A drone drops a cord when a servo draws a cross pin out of its loop. This part carries servo, pin and cord. Datum: the servo's shaft, y up, z forward from the front of the servo's ears, in mm.

- Drone's plate above, at y = 17, with M3 screws at x = −35 and 27, z = 4.5.
- Servo: case x −30 to 10, y ±10, reaching z = 7, its boss z = 9; M3 ear screws at x = −34.75 and 14.75, y = ±5.
- Pin: 4.9 across, along x at y = −17, z = 4.5. A 2.5 cross dowel, pointing forward, moves it from x = 6.5 to −6.5; its tip is 24 ahead of the dowel.
- A lever sweeps from z = 9.5 forward.
- The loop, up to 5 thick, hangs at x = 22 with 50 N, which the servo must not feel. It must fall off unharmed.
- Outdoors. 150 a year.

The pin must be held on both sides of the loop, so the body has a throat with a wall each side. I mill it from 6061-T6, from the lever's side and then the servo's, and anodise it. It is 9 mm thick, filling the space from the servo's ears to 0.5 mm short of the lever.

The throat is 6 mm wide at x = 19 to 25, open below and at both faces, with 6.5 mm above the pin for a 5 mm cord. Face edges are rounded to 1 mm so they do not cut it.

A 5 mm bore guides the pin. Shut, the tip lies 5.5 mm inside the 7 mm far wall. Drawn, it stops 1.5 mm inside the near wall, which strips off the loop. The bore's mouths in the throat are rounded to 0.3 mm: left sharp, the near one could cut the cord as it strips it. The dowel runs in a 2.7 mm slot whose ends stop the travel.

A 42 × 21.4 mm pocket clears the servo's case. The screws to the plate sit beyond its ends, tapped 7 mm deep.

The model, in build123d:

```python
"""Release body. In the servo's coordinates: its shaft along z, y up, z = 0 at the back of its ears, 2.5 behind the brief's datum. The pin crosses the throat and lies in the body on both sides, so the servo bears none of the line's pull;
drawn back, it ends inside the near wall, which strips the loop off."""

import math
from build123d import *

SERVO_CASE = (40, 20)
SERVO_AX = 10
SERVO_EAR_T = 2.5
SERVO_PITCH = (49.5, 10)
SERVO_TOP = 11.5
SERVO_X = SERVO_AX - SERVO_CASE[0] / 2
RELEASE_X, RELEASE_TOP, RELEASE_RAIL, RELEASE_R, RELEASE_EDGE = (-39, 32), 17, 14, 2.5, 1  # the body, from the servo's shaft
RELEASE_POCKET, RELEASE_POCKET_R, RELEASE_SCREWS, RELEASE_TAP = (42, 21.4), 2.2, (-35, 27), (7, 8.5)
LUG_X, LUG_DROP, THROAT_X, THROAT_W, THROAT_ROOF = -13, 23, 22, 6, 8  # the throat takes a loop of cord up to 5
RELEASE_BORE = 5
RELEASE_MOUTH = 0.3  # rounding of the bore's mouths in the throat
DRIVER_SLOT = 2.7
LEVER_R = 17
LEVER_TURN = 42
PIN_Z = (SERVO_EAR_T + SERVO_TOP) / 2
STROKE = 2 * LEVER_R * math.tan(math.radians(LEVER_TURN / 2))


def corners(size):
    return [(i * size[0] / 2, j * size[1] / 2) for i in (1, -1) for j in (1, -1)]


SERVO_HOLES = [(SERVO_X + x, y) for x, y in corners(SERVO_PITCH)]


def tapped(thread, drill):
    """A blind M3, with the tap drill's hole below it."""
    Hole(3 / 2, thread)
    Hole(2.5 / 2, drill)


def release_outline():
    (left, right), near, far = RELEASE_X, THROAT_X - THROAT_W / 2, THROAT_X + THROAT_W / 2
    with BuildSketch() as outline:
        Polygon((right, RELEASE_TOP), (left, RELEASE_TOP), (left, -RELEASE_RAIL), (LUG_X, -RELEASE_RAIL), (LUG_X, -LUG_DROP),
                (near, -LUG_DROP), (near, -THROAT_ROOF), (far, -THROAT_ROOF), (far, -LUG_DROP), (right, -LUG_DROP), align=None)
        fillet(outline.vertices(), RELEASE_R)
    return outline.sketch


outline = release_outline()
with BuildPart() as body:
    with BuildSketch(Plane.XY.offset(SERVO_EAR_T)):
        add(outline)
    extrude(amount=SERVO_TOP - SERVO_EAR_T)
    fillet(body.faces().filter_by(Axis.Z).edges(), RELEASE_EDGE)  # so the faces' edges do not cut the cord; the bore's mouths are rounded once it is cut
    with BuildSketch(), Locations((SERVO_X, 0)):
        RectangleRounded(*RELEASE_POCKET, RELEASE_POCKET_R)
    extrude(amount=SERVO_TOP, mode=Mode.SUBTRACT)
    with BuildSketch(Plane.XY.offset(SERVO_TOP)), Locations((0, -LEVER_R)):
        SlotCenterToCenter(STROKE, DRIVER_SLOT)  # its ends stop the pin
    extrude(amount=PIN_Z - SERVO_TOP, mode=Mode.SUBTRACT)
    with Locations(Plane.YZ), Locations((-LEVER_R, PIN_Z)):
        Hole(RELEASE_BORE / 2)
    walls = [f for f in body.faces().filter_by(Axis.X) if abs(f.center().X - THROAT_X) < THROAT_W]  # the throat's two
    fillet([e for f in walls for e in f.inner_wires()[0].edges()], RELEASE_MOUTH)  # the near mouth strips the loop off
    with Locations(*SERVO_HOLES):
        Hole(3 / 2)  # M3 through
    with Locations(*[Pos(x, RELEASE_TOP, PIN_Z) * Rot(-90, 0, 0) for x in RELEASE_SCREWS]):
        tapped(*RELEASE_TAP)

result = body.part
```
